Vibratory feeders stand side by side in a ring, outlets outward, and meter nuts, sweets and snacks into scales. Design their tray. All trays in the ring are the same, and no goods may fall between two of them. The ring has 12 feeders, 30° apart, and its centre lies about 530 mm behind the outlet edge.

Lengths run rearward from the floor's outlet edge, on the centre line.
- Floor: at least 300 mm long, and at least 50 mm wide at the outlet.
- Below: a stainless mount, 6 mm thick, 115 × 70 mm with a narrow waist, centred at 202 mm. It carries the tray.
- Rear: a stainless plate, 103 mm wide and 1.5 mm thick, closes the floor's end at 330 mm. Its top leans 20° rearward.
- Width: at most 220 mm.

Goods lie 20 mm deep, up to 1 kg, and should pass at 0.6 m³/h; expect 0.15 m/s. Some are sticky. The tray is brushed and wiped. It shakes 2.2 mm at 60 Hz, 4.3 thousand million times. 600 a year.

Shaking reaches (2π × 60)² × 1.1 mm = 156 m/s², so each 100 g of tray costs 16 N at every stroke end. I use 1.5 mm stainless 304, which suits food and wiping. A turret punch and a brake make it without a press tool of its own.

The floor is 330 mm long and 57 mm flat at the outlet. With walls at 54°, a 20 mm bed fills about 15 cm²; at 0.15 m/s that is 0.8 m³/h.

The walls carry upright wings in front and flatter heels behind, which narrow toward the rear as the ring does. One heel ends in a plain lip, the other in a lip that curls over the next tray's plain one. The curl is 9 mm wide inside, so the 1.5 mm lip has 7.5 mm of play in it.

Oval dimples 0.4 mm high hold sticky goods off the sheet. They stop 1.5 mm short of the mount's weld, on the floor and on the walls, since a weld that ends on a dimple can crack under this shaking. At the mount's lobes the weld climbs 4 mm up the walls. At the rear lobes the full pattern would put a dimple in its way in each wall, 241.5 mm from the outlet edge and starting 3.3 mm up, and the next, at 261.5 mm, closer than 1.5 mm to it. So these four dimples are left out.

CAD program (CadQuery, mm):

```python
"""Tray. x runs rearward from a point 155.5 behind the floor's outlet edge, y to the right as seen from behind, and z up from the floor's underside."""

import cadquery as cq
import math

TIE_XS = (-11, 104)
TRAY_BOLT_XS = (-1, 94)
SHEET_T, BEND_R, CURL_R, SOFT_R = 1.5, 3, 4.5, 12
MOUNT_LOBE_R = 13
MOUNT_WAIST_R = 55
MOUNT_LOBE_Y, MOUNT_WAIST_Y = 46, 9  # corners before rounding
MOUNT_X = sum(TRAY_BOLT_XS) / 2
SEAM_LEG = 1.5  # fillet weld all round the mount
SEAM_LAND = 1.5  # plain sheet on both sides of that weld, so that no dimple crosses it
SEAM_CLIMB = 4.4  # at the mount's lobes the weld climbs 4 up the walls: this far from their bend lines in the blank
FLOOR_XS, TIP_X, TIP_Y, TIP_RS = (-155.5, 174.5), -193.5, 95.5, (1, 5)
WALL_LINE, WALL_ANGLE = ((FLOOR_XS[0], 30.5), (FLOOR_XS[1], 26)), 54
WING_LINE, WING_ANGLE = ((TIP_X, 40), (-2, 130.5)), 32
FLARE_LINE, FLARE_ANGLE = ((TIP_X, 71), (-163, 101.5)), -26
HEEL_LINE, HEEL_ANGLE = ((8, 132.5), (175.5, 32)), -27
LIP_LINE, LIP_ANGLE = ((17, 135), (181.2, 54)), 68
REAR_EDGE = ((FLOOR_XS[1], 24), (175.2, 28), (177.1, 35), (180.9, 51.5), (182.2, 56))  # from floor to lip; folded, it lies on the tray end
LIP_ROOT, LIP_H, LIP_CORNER_R = 2.2, 7.5, 4
CURL_ROOT, CURL_AT, CURL_ANGLE, CURLED_LIP_H, CURL_SETBACK = 10, 19, -180, 31, 5
DIMPLE_L, DIMPLE_W, DIMPLE_H = 8.5, 1.8, 0.4
DIMPLE_MARGIN = 1.55  # the pattern stops short of edges and bends
DIMPLE_PITCH, DIMPLE_X = (20, 4), 6
LIP_DIMPLES, LIP_DIMPLE_RISE = (6.55, -6.55, -12.1), 4.9  # rows on the curled lip and the heels, from the lip's bend line


def rounded(*corners):
    """An outline through corners (x, y) or (x, y, radius)."""
    points = [cq.Vector(c[0], c[1]) for c in corners]
    face = cq.Face.makeFromWires(cq.Wire.makePolygon(points, close=True))
    for corner, point in zip(corners, points):
        if len(corner) == 3:
            vertex = min(face.Vertices(), key=lambda v: (v.Center() - point).Length)
            face = face.fillet2D(corner[2], [vertex])
    return face


def other_hand(corners):
    return [(x, -y, *radius) for x, y, *radius in corners[::-1]]


def left_of(start, end):
    return cq.Vector(0, 0, 1).cross((cq.Vector(end) - cq.Vector(start)).normalized())


def beside(line, distance, at_start=0, at_end=0):
    """A line moved to its left, and drawn out at its ends."""
    start, end = (cq.Vector(point) + left_of(*line) * distance for point in line)
    along = (end - start).normalized()
    return [(p.x, p.y) for p in (start - along * at_start, end + along * at_end)]


def k_factor(radius, thickness):
    return 0.43 if radius <= 3 * thickness else 0.5


def allowance(angle, radius, thickness):
    return math.radians(abs(angle)) * (radius + k_factor(radius, thickness) * thickness)


def parted(face, point, left):
    """The two parts of a flat face, the one on the left of the cut first."""
    parts = face.split(cq.Face.makePlane(1000, 1000, point, left)).Faces()
    return sorted(parts, key=lambda part: part.Center().dot(left), reverse=True)


def fold(flat, bends, thickness, place=cq.Location()):
    """Folds a flat face. Gives its panels, each as a face of the flat with its place, and the solids of panels and bends."""
    panels, solids = [], []
    up = cq.Vector(0, 0, thickness)
    for line, angle, radius, further in bends:
        start, end = (cq.Vector(point) for point in line)
        along, left = end - start, left_of(start, end)
        width = left * allowance(angle, radius, thickness)
        flange, flat = parted(flat, start - width * 0.5, left)
        flange, strip = parted(flange, start + width * 0.5, left)
        ends = sorted((v.Center() for v in strip.Vertices()), key=lambda p: p.dot(left))
        crease = sorted(ends[:2], key=lambda p: p.dot(along))
        root = sorted(ends[2:], key=lambda p: p.dot(along))
        centre = start - width * 0.5 + cq.Vector(0, 0, radius + thickness if angle > 0 else -radius)
        # A bend that meets the blank's edge at a slant gets shorter as it turns
        sections = []
        for part in (0, 0.25, 0.5, 0.75, 1):
            turn = (
                place
                * cq.Location(centre)
                * cq.Location(cq.Vector(0, 0, 0), along, angle * part)
                * cq.Location(centre * -1 - width * part)
            )
            a, b = (p + (q - p) * part for p, q in zip(crease, root))
            sections.append(cq.Wire.makePolygon([a, b, b + up, a + up], close=True).moved(turn))
        solids.append(cq.Solid.makeLoft(sections))
        more_panels, more_solids = fold(flange, further, thickness, turn)
        panels, solids = panels + more_panels, solids + more_solids
    return [(flat, place), *panels], [cq.Solid.extrudeLinear(flat, up).moved(place), *solids]


def tray_bends():
    """Each wall carries a wing with a flared tip, and a heel with a lip. The right lip curls over the left lip of the next tray in a ring of feeders.

    A bend is its line, angle, radius and the further bends of its flange.
    """
    curl = (beside(LIP_LINE, CURL_AT), CURL_ANGLE, CURL_R, [])
    return [
        (hand(WALL_LINE), WALL_ANGLE, BEND_R, [
            (hand(HEEL_LINE), HEEL_ANGLE, SOFT_R, [(hand(LIP_LINE), LIP_ANGLE, BEND_R, edge)]),
            (hand(WING_LINE), WING_ANGLE, BEND_R, [(hand(FLARE_LINE), FLARE_ANGLE, SOFT_R, [])])])
        for hand, edge in ((list, [curl]), (other_hand, []))]


def tray_blank():
    root = allowance(WALL_ANGLE, BEND_R, SHEET_T) / 2 + 0.1
    notch, tip = beside(WALL_LINE, root)[0], beside(WALL_LINE, root, FLOOR_XS[0] - TIP_X)[0]
    lip_root, lip_top, curl_root = (beside(LIP_LINE, height) for height in (-LIP_ROOT, LIP_H, CURL_ROOT))
    front = [notch, (*tip, TIP_RS[0]), (TIP_X, TIP_Y, TIP_RS[1]), lip_root[0]]
    right = [*front, *beside(LIP_LINE, CURLED_LIP_H, at_end=-CURL_SETBACK), curl_root[1], *REAR_EDGE[::-1]]
    left = other_hand([*front, (*lip_top[0], LIP_CORNER_R), lip_top[1], *REAR_EDGE[::-1]])
    return rounded(*reversed(right + left))


def mount_outline():
    x = (TIE_XS[1] - TIE_XS[0]) / 2
    half = [(-x, -MOUNT_LOBE_Y, MOUNT_LOBE_R), (0, -MOUNT_WAIST_Y, MOUNT_WAIST_R), (x, -MOUNT_LOBE_Y, MOUNT_LOBE_R)]
    return rounded(*half, *other_hand(half)).outerWire()


def dimple_places(panel):
    """The staggered pattern, as far as it lies clear of a panel's edges and bends, and of the mount's weld."""
    box, centre, (pitch, rise) = panel.BoundingBox(), panel.Center(), DIMPLE_PITCH
    rows = range(math.floor(box.ymin / rise), math.ceil(box.ymax / rise))
    columns = range(math.floor(box.xmin / pitch) - 1, math.ceil(box.xmax / pitch))
    places = [(DIMPLE_X + (column + row % 2 / 2) * pitch, row * rise) for row in rows for column in columns]
    middle = cq.Vector(centre.x, abs(centre.y))
    if (middle - cq.Vector(HEEL_LINE[0])).dot(left_of(*HEEL_LINE)) > 0:
        lines = [beside(LIP_LINE, distance) for distance in LIP_DIMPLES]
        ys = [row * LIP_DIMPLE_RISE for row in range(math.floor(box.ymin / LIP_DIMPLE_RISE), math.ceil(box.ymax / LIP_DIMPLE_RISE))]
        places = [(x0 + (abs(y) - y0) * (x1 - x0) / (y1 - y0), y) for y in ys for (x0, y0), (x1, y1) in lines]
    for edge in panel.Edges():
        if edge.geomType() != "LINE" or edge.Length() <= SHEET_T:
            continue
        start = edge.startPoint()
        inward = left_of(start, edge.endPoint())
        if (centre - start).dot(inward) <= 0:
            inward = inward * -1
        reach = abs(inward.x) * (DIMPLE_L - DIMPLE_W) / 2 + DIMPLE_W / 2 + DIMPLE_H
        places = [(x, y) for x, y in places if (x - start.x) * inward.x + (y - start.y) * inward.y > reach + DIMPLE_MARGIN]
    if box.ymin < 0 < box.ymax:  # the floor, which carries the mount
        seam = mount_outline().offset2D(SEAM_LEG / 2)[0].moved(cq.Location(cq.Vector(MOUNT_X, 0, 0)))
        half = (DIMPLE_L - DIMPLE_W) / 2
        clear = SEAM_LEG / 2 + SEAM_LAND + DIMPLE_W / 2 + DIMPLE_H
        places = [
            (x, y) for x, y in places
            if seam.distance(cq.Edge.makeLine(cq.Vector(x - half, y, 0), cq.Vector(x + half, y, 0))) > clear
        ]
    else:  # the walls, which the weld climbs along the mount
        foot, outward = cq.Vector(WALL_LINE[0]), left_of(*WALL_LINE)
        reach = (TIE_XS[1] - TIE_XS[0]) / 2 + SEAM_LEG + SEAM_LAND + DIMPLE_L / 2 + DIMPLE_H
        clear = SEAM_CLIMB + SEAM_LAND + DIMPLE_W / 2 + DIMPLE_H
        places = [
            (x, y) for x, y in places
            if abs(x - MOUNT_X) > reach or (cq.Vector(x, abs(y)) - foot).dot(outward) > clear
        ]
    return places


def embossed(sheet, panels):
    """The folded sheet with oval dimples pressed through its panels."""
    dimple = (
        cq.Workplane("XY")
        .slot2D(DIMPLE_L + 2 * DIMPLE_H, DIMPLE_W + 2 * DIMPLE_H)
        .extrude(DIMPLE_H, taper=45)
    )
    rim, dome = dimple.faces("<Z").val().outerWire(), dimple.faces("not <Z").vals()
    plain, formed = list(sheet.Faces()), []
    for panel, place in panels:
        places = dimple_places(panel)
        for height in (0, SHEET_T) if places else ():
            spots = [place * cq.Location(cq.Vector(x, y, height)) for x, y in places]
            point = cq.Vertex.makeVertex(*spots[0].toTuple()[0])
            face = min(plain, key=lambda f: f.distance(point))
            plain.remove(face)
            formed.append(cq.Face.makeFromWires(face.outerWire(), [rim.moved(spot) for spot in spots]))
            formed += [f.moved(spot) for spot in spots for f in dome]
    return cq.Solid.makeSolid(cq.Shell.makeShell([*plain, *formed]))


panels, solids = fold(tray_blank(), tray_bends(), SHEET_T)
tray = solids[0].fuse(*solids[1:]).clean()

result = cq.Workplane(obj=embossed(tray, panels))
```
